The gripping surface of a robotic fingertip sits on a force sensor. Every newton on it must pass through the sensor. Points are from the end joint: y toward the back, z toward the tip, x across.

- It mounts on a metal core, 14 mm wide, from z = 7.5 to 21.5 with a half-round end. The core's front is at y = −7.8 and its back at −5.0.
- The fixed housing, 18 wide with a round crown up to z = 24, has its front edge at y = −5.2. On the cheeks, below z = 13.5, that edge lies back at −2.7. Its foot, from z = 3.5 to 5.7, stands further forward, to y = −8.5.
- The pad should cover the housing's outline above the foot and touch the housing nowhere.
- Load: 20 N, dry or slightly oily parts, good grip.
- 200 a year.

Any contact with the housing would bypass the sensor, so the pad hangs on the core alone. A pocket in its back fits round the core with 0.05 mm of play and is bonded there. Its rim stops 0.3 mm short of the housing at the crown, the cheeks and the foot. On the cheeks two thin skirts follow the housing's edge back, so the gap stays narrow there too.

NBR grips and stands oil. The domed front, skirts and pocket can't be cut from sheet, so the pad is moulded.

In front of the core the rubber is 3.5 mm thick at the middle and falls away toward the edges, which lets it settle round a part. Eight cross grooves, 7.4 × 0.6 mm at 1.6 pitch, give edges that hold against sliding along the finger. They are 0.7 mm deep at the middle, so most of the rubber remains under them.

The part in CadQuery (millimetres):

```python
"""Tip pad."""

import math
import cadquery as cq

TIP = 24
TIP_HALF, TIP_FOOT, TIP_SEAM, TIP_WALL = 9, (3.5, 5.7), 13.5, 1.1
TIP_CHEEK = -2.7
TIP_CENTRE = TIP - TIP_HALF
SENSOR_Z = TIP_CENTRE
CORE_HALF = 7
CORE_FACE = -7.8
CORE_PLAY = 0.05
PAD_PARTING = -5.5
TIP_PAD_ROWS = [(-5.5, 0, 0, 0), (-7.2, 0.1, 0.1, 0.2), (-8.8, 0.5, 0.3, 1), (-10.2, 1.5, 0.6, 2.6), (-11.3, 3.8, 1.2, 7)]  # y; set in at the sides, root and crown
GROOVES, GROOVE_FIRST, GROOVE_PITCH, GROOVE_SIZE = 8, 8, 1.6, (7.4, 0.6)
FAR = 200

root = TIP_FOOT[1] + 0.3


def arch(y, half, bottom, centre, r):
    """A rectangle under a half circle."""
    s = math.sqrt(0.5)
    return (
        cq.Workplane("XZ", origin=(0, y, 0))
        .moveTo(half - r, bottom)
        .threePointArc((half - r + r * s, bottom + r - r * s), (half, bottom + r))
        .lineTo(half, centre)
        .threePointArc((half * s, centre + half * s), (0, centre + half))
        .threePointArc((-half * s, centre + half * s), (-half, centre))
        .lineTo(-half, bottom + r)
        .threePointArc((-half + r - r * s, bottom + r - r * s), (-half + r, bottom))
        .close()
    )


def core_outline(y, play=0):
    return arch(y, CORE_HALF + play, TIP_FOOT[1] + 1.8 - play, SENSOR_Z - 0.5, 2)


def tip_pad_skin():
    """The ribbed cushion in front of the mould's parting."""
    rows = [
        arch(y, TIP_HALF - side, root + foot, TIP_CENTRE + side - crown, 0.6 + side / 3).val()
        for y, side, foot, crown in TIP_PAD_ROWS
    ]
    skin = cq.Workplane(obj=cq.Solid.makeLoft(rows))
    for k in range(GROOVES):
        z = GROOVE_FIRST + k * GROOVE_PITCH
        groove = (
            cq.Workplane("XZ", origin=(0, -10.6 + max(0, z - 15) * 0.16, z))
            .rect(*GROOVE_SIZE)
            .extrude(FAR)
        )
        skin = skin.cut(groove)
    return skin


cheeks = (
    cq.Workplane("XY", origin=(0, PAD_PARTING, root))
    .box(2 * TIP_HALF, TIP_CHEEK - 0.3 - PAD_PARTING, TIP_SEAM - 0.2 - root, centered=(True, False, False))
    .edges("|Y and <Z")
    .fillet(0.6)
)
opening = cq.Workplane("XY", origin=(0, PAD_PARTING, 0)).box(
    2 * (TIP_HALF - TIP_WALL), FAR, FAR, centered=(True, False, False)
)

result = (
    tip_pad_skin()
    .union(cheeks)
    .cut(opening)
    .cut(core_outline(CORE_FACE, CORE_PLAY).extrude(-FAR))
)
```
